In a toy robot module the return current comes in through four corner magnets and must reach the circuit board. Origin: centre of the housing half, on the ledge where this part lies; z runs toward the board.

- Plastic pegs of 1.4 mm, melted over this part to hold it down, at (10, 0), (0, 10), (-10, 0) and (2, -10).
- Magnet backs: centres at (±9.9, ±9.9), 1.2 mm above the ledge, each square to its cube diagonal.
- Board: underside at z = 10.6. Its 2.8 mm land is centred 10 mm out on the diagonal toward -x, -y.
- Keep clear of three 2.2 mm peg heads, 7.6 mm from the centre at corners of an octagon, and of a contact tail between them.
- All joints must make themselves as the module is put together; 0.6 to 1.3 N at the board.
- 100,000 a year.

Five pressed joints on one part call for a springy strip: 0.2 mm phosphor bronze, nickel plated, cut and bent in a progressive die.

The base is an octagonal ring, 20.6 mm outside and 16.6 inside, which passes round the peg heads. Four ears drop over the pegs, and the one that stands 2 mm off the middle makes the ring fit one way only.

At each corner a 1.2 mm finger bends up 35° to its magnet. It is formed 0.2 mm past the magnet's back, so it presses when the ring is fixed down.

The board stands 10.6 mm up. A plain upright would be nearly rigid, so the 1.6 mm wide riser starts inward, turns up and ends in a long flat toe that reaches 3.6 mm sideways. The toe gives whether its foot slides or sticks. It is formed 0.6 mm into the board and aimed 0.3 mm short of the land's centre, so that it stays on the land while it wipes.

CAD program (CadQuery, mm):

```python
"""Ground ring; z = 0 is the ledge where it lies.

The module is a cube between grid planes 29 mm apart, with a steel ball at each corner, held by a magnet.
Its two housing halves meet at the seam, halfway through the board's thickness.
"""

import math
import cadquery as cq

PITCH = 29
GRID = PITCH / 2
BALL = 10
MAGNET_L = 3
PEG_HOLE = 1.5
TRAY_DEPTH = 2.4
TRAY_T = 1
LEDGE = GRID - TRAY_DEPTH - TRAY_T  # the ground strips lie this far below the seam
STRIP, BEND_R = 0.2, 0.4
PRELOAD = 0.6  # the middle of the riser's foot is formed this far into the board
MAGNET_PRELOAD = 0.2  # the middle of a finger's tip is formed this far past a magnet's back, measured level
FOOT_AT = 10  # the land for a ground ring's riser lies this far out on a diagonal
RISER_HEEL, TOE_BEND = 2, 68  # a riser's long, flat toe gives whether its foot slides or sticks
TOE_SHORT = 0.3  # it is formed this far short of the land's middle, and lies on gold from its first touch to the end of its wipe
RING_IN, RING_OUT, RING_PEG, RING_EAR = 16.6, 20.6, 10, 2.8
RING_KEY = 2  # one peg stands off the middle, so that the ring fits one way only
FINGER_W, FINGER_BEND, RISER_W = 1.2, 35, 1.6
BOARD_T = 1

RING_PEGS = [(RING_PEG, 0), (0, RING_PEG), (-RING_PEG, 0), (RING_KEY, -RING_PEG)]


def octagon(across):
    """The corners of an octagon with flats square to x and y."""
    radius = across / 2 / math.cos(math.pi / 8)
    angles = [math.radians(22.5 + 45 * i) for i in range(8)]
    return [(radius * math.cos(angle), radius * math.sin(angle)) for angle in angles]


def finger_tip(runs, bends):
    """Where the middle of a finger ends: straight runs from the origin along x, and the bends between them."""
    x, z, heading = 0, STRIP / 2, 0
    for run, bend in zip(runs, (*bends, 0)):
        half = math.radians(bend) / 2
        chord = 2 * (BEND_R + STRIP / 2) * math.sin(half)
        x += run * math.cos(heading) + chord * math.cos(heading + half)
        z += run * math.sin(heading) + chord * math.sin(heading + half)
        heading += 2 * half
    return x, z


def aimed(width, first, bends, x, z):
    """A finger (width, runs, bends) whose last two runs bring its tip to x, z."""
    x0, z0 = finger_tip((*first, 0, 0), bends)
    a, b = math.radians(sum(bends[:-1])), math.radians(sum(bends))
    runs = ((x - x0) * math.sin(b) - (z - z0) * math.cos(b)) / math.sin(b - a), ((z - z0) * math.cos(a) - (x - x0) * math.sin(a)) / math.sin(b - a)
    return width, (*first, *runs), bends


def finger_side(section, runs, bends, radius, heading):
    """One long side of a finger's section, drawn on from where the section has come to."""
    for run, bend in zip(runs, (*bends, 0)):
        section = section.polarLine(run, heading)
        if bend:
            chord = 2 * radius * math.sin(math.radians(abs(bend)) / 2)
            way = math.radians(heading + bend / 2)
            section = section.tangentArcPoint((chord * math.cos(way), chord * math.sin(way)), relative=True)
            heading += bend
    return section


def finger(width, runs, bends):
    end = sum(bends)
    section = finger_side(cq.Workplane("XZ"), runs, bends, BEND_R + STRIP, 0)
    section = section.polarLine(STRIP, end + 90)
    section = finger_side(section, runs[::-1], [-bend for bend in bends[::-1]], BEND_R, end + 180)
    return section.close().extrude(width / 2, both=True)


MAGNET_BACK = (BALL / 2 + MAGNET_L) / math.sqrt(3)  # the middle of a magnet's back, from each of its three grid planes
FINGER_ROOT = RING_OUT / 2 - 0.3
RISER_ROOT = RING_IN / 2 + 0.3
MAGNET_FINGER = aimed(FINGER_W, (), (FINGER_BEND,), (GRID - MAGNET_BACK) * math.sqrt(2) + MAGNET_PRELOAD - FINGER_ROOT, MAGNET_BACK - GRID + LEDGE)
RISER = aimed(RISER_W, (RISER_HEEL,), (90, TOE_BEND), RISER_ROOT - FOOT_AT + TOE_SHORT, LEDGE - BOARD_T / 2 + PRELOAD)


def radial(part, turn, root, back=False):
    """Place a finger so that it points away from the ring's middle, or back toward it."""
    if back:
        part = part.rotate((0, 0, 0), (0, 0, 1), 180)
    return part.translate((root, 0, 0)).rotate((0, 0, 0), (0, 0, 1), turn)


ring = (
    cq.Workplane("XY")
    .polyline(octagon(RING_OUT)).close()
    .polyline(octagon(RING_IN)).close()
    .extrude(STRIP)
)
ears = cq.Workplane("XY").pushPoints(RING_PEGS).rect(RING_EAR, RING_EAR).extrude(STRIP).edges("|Z").fillet(0.5)
holes = cq.Workplane("XY").pushPoints(RING_PEGS).circle(PEG_HOLE / 2).extrude(STRIP)
flat = ring.union(ears).cut(holes)

fingers = [radial(finger(*MAGNET_FINGER), turn, FINGER_ROOT) for turn in (45, 135, 225, 315)]
fingers.append(radial(finger(*RISER), 225, RISER_ROOT, back=True))

result = flat
for part in fingers:
    result = result.union(part)
```
